- Turning part of a cable swivel on a robot's arm. It carries a conduit elbow, and the wiring runs down through it.
- Datum: axis and lower face of the bearing pair.
- Bearings: two, 35 mm bore, 7 mm wide each, held from below by a 1.5 mm snap ring for a 33.9 mm groove.
- Housing above the bearings: 45 mm bore, top edge at 46.5 mm.
- Elbow: M32 x 1.5 stud, 11 mm long, 43 mm shoulder. It is screwed in on the bench and must not work loose.
- Wiring: an 18 mm bundle with 200 V leads that may rub. The bearings are no reliable earth, so a chafed lead must not make this part live.
- Motion: 177° each way, slow, with a light sideways pull from the conduit.
- Dust should stay out of the housing. 500 a year.

A chafed lead must find no metal here, so the sleeve is turned from black acetal, which insulates and is kind to cable. Journal, shoulder and snap-ring groove are cut in one chucking.

The 34.99 mm journal takes both bearings against a 38.5 mm shoulder. The bore is 27 mm, which leaves the 18 mm bundle free and 3.4 mm of wall under the groove; its lower mouth is chamfered.

Above, the body widens to 44 mm to carry the M32 thread, 13 mm long with a relief below. Two flats 41 mm apart hold it in a spanner while the elbow is tightened. An M3 set screw through one flat then locks the elbow's stud.

A 52 mm flange turns 0.5 mm above the housing and covers its mouth against dust.

The part in build123d (millimetres):

```python
"""Swivel sleeve."""

from collections import namedtuple
from build123d import *

UP, DOWN = (Align.CENTER, Align.CENTER, Align.MIN), (Align.CENTER, Align.CENTER, Align.MAX)
LEAD_IN = 0.5
PITCH = {3: 0.5, 4: 0.7, 5: 0.8, 6: 1}  # ISO 261 coarse
CLEARANCE = {3: 3.4, 4: 4.5, 5: 5.5, 6: 6.6, 8: 9}  # ISO 273 medium
COUNTERBORE = {3: 6, 4: 7.5, 5: 11, 6: 11}  # that for M5 takes a washer
SUNK_HEAD = 2.24  # ISO 10642: head over thread
REAM_STOCK = 0.2
Holes = namedtuple("Holes", "kind face at d depth through pitch step", defaults=(False, 0, 0))


def face(normal, at):
    """A face of a piece, square to an axis; points on it are given as (x, y), (y, z) or (x, z)."""
    return normal, at


def spots(holes):
    """The mouth of each hole, its z pointing out of the piece."""
    (sign, axis), at = holes.face
    normal = Vector(*[float(sign + "1") * (axis == name) for name in "XYZ"])
    return [Plane({"X": (at, u, v), "Y": (u, at, v), "Z": (u, v, at)}[axis], z_dir=normal).location for u, v in holes.at]


def tapped(on, at, d, depth, through=False, pitch=None):
    return Holes("tap", on, at, d, depth, through, pitch or PITCH[d])


def core_depth(holes):
    return holes.depth + (0 if holes.through else 0.6 if holes.kind == "ream" else 2 * holes.pitch)


def cut(*patterns):
    """Takes patterns of holes out of the piece that is being built."""
    for holes in patterns:
        with Locations(*spots(holes)):
            d = CLEARANCE[holes.d] if holes.kind in ("clear", "sunk") else holes.d
            Cylinder(d / 2, holes.depth, align=DOWN, mode=Mode.SUBTRACT)
            if holes.kind == "tap" and not holes.through:
                Cylinder((d - holes.pitch) / 2, core_depth(holes), align=DOWN, mode=Mode.SUBTRACT)
            if holes.kind == "ream" and not holes.through:
                Cylinder(round(d - REAM_STOCK, 1) / 2, core_depth(holes), align=DOWN, mode=Mode.SUBTRACT)
            if holes.step:
                Cylinder(COUNTERBORE[holes.d] / 2, holes.step, align=DOWN, mode=Mode.SUBTRACT)
            if holes.kind == "sunk":
                head = SUNK_HEAD * holes.d / 2
                Cone(1, head, head - 1, align=DOWN, mode=Mode.SUBTRACT)
            if holes.kind == "seat":
                Cone(d / 2 - LEAD_IN, d / 2 + LEAD_IN, 2 * LEAD_IN, align=DOWN, mode=Mode.SUBTRACT)


def turned(*profile, mode=Mode.ADD):
    """Revolves a profile of (diameter, z) about z in the piece that is being built."""
    with BuildSketch(Plane.XZ) as section:
        Polygon(*[(d / 2, z) for d, z in profile], align=None)
    revolve(section.sketch, Axis.Z, mode=mode)


FITTING_THREAD = 32
SWIVEL_H = 46.5
BEARING_D = 35
BEARING_W = 7
SLEEVE_BORE, SLEEVE_SHOULDER, SLEEVE_HEAD, SLEEVE_HEAD_Z, SLEEVE_FLANGE, SLEEVE_FLANGE_T, SLEEVE_TAIL = 27, 38.5, 44, 27.5, 52, 2.5, 3.5
SLEEVE_TOP, SLEEVE_THREAD_L, SLEEVE_RELIEF = SWIVEL_H + 0.5 + SLEEVE_FLANGE_T, 13, (33, 4)
SLEEVE_FLATS = 41
SLEEVE_FLAT_ENDS = (33, 45)
SLEEVE_SET_Z = 42
SLEEVE_SET_TAP = tapped(face("+Y", SLEEVE_FLATS / 2), [(0, SLEEVE_SET_Z)], 3, (SLEEVE_FLATS - FITTING_THREAD) / 2 + 1, True)
CIRCLIP_GROOVE = 33.9
CIRCLIP_SLOT = 1.6
SLEEVE_OUTSIDE = [(BEARING_D - 1, -SLEEVE_TAIL), (BEARING_D - 0.01, LEAD_IN - SLEEVE_TAIL), (BEARING_D - 0.01, 2 * BEARING_W), (SLEEVE_SHOULDER, 2 * BEARING_W), (SLEEVE_SHOULDER, SLEEVE_HEAD_Z - 3), (SLEEVE_HEAD, SLEEVE_HEAD_Z),
                  (SLEEVE_HEAD, SLEEVE_TOP - SLEEVE_FLANGE_T), (SLEEVE_FLANGE, SLEEVE_TOP - SLEEVE_FLANGE_T), (SLEEVE_FLANGE, SLEEVE_TOP - LEAD_IN), (SLEEVE_FLANGE - 1, SLEEVE_TOP)]

(relief, width), thread_end = SLEEVE_RELIEF, SLEEVE_TOP - SLEEVE_THREAD_L
with BuildPart() as sleeve:
    turned(*SLEEVE_OUTSIDE, (FITTING_THREAD, SLEEVE_TOP), (FITTING_THREAD, thread_end), (relief, thread_end), (relief, thread_end - width), (SLEEVE_BORE, thread_end - width), (SLEEVE_BORE, 1 - SLEEVE_TAIL), (SLEEVE_BORE + 2, -SLEEVE_TAIL))
    turned((CIRCLIP_GROOVE, 0), (BEARING_D + 1, 0), (BEARING_D + 1, -CIRCLIP_SLOT), (CIRCLIP_GROOVE, -CIRCLIP_SLOT), mode=Mode.SUBTRACT)
    with Locations(*[(0, side * (SLEEVE_FLATS + SLEEVE_HEAD) / 2, SLEEVE_FLAT_ENDS[0]) for side in (1, -1)]):
        Box(SLEEVE_HEAD, SLEEVE_HEAD, SLEEVE_FLAT_ENDS[1] - SLEEVE_FLAT_ENDS[0], align=UP, mode=Mode.SUBTRACT)
    cut(SLEEVE_SET_TAP)

result = sleeve.part
```
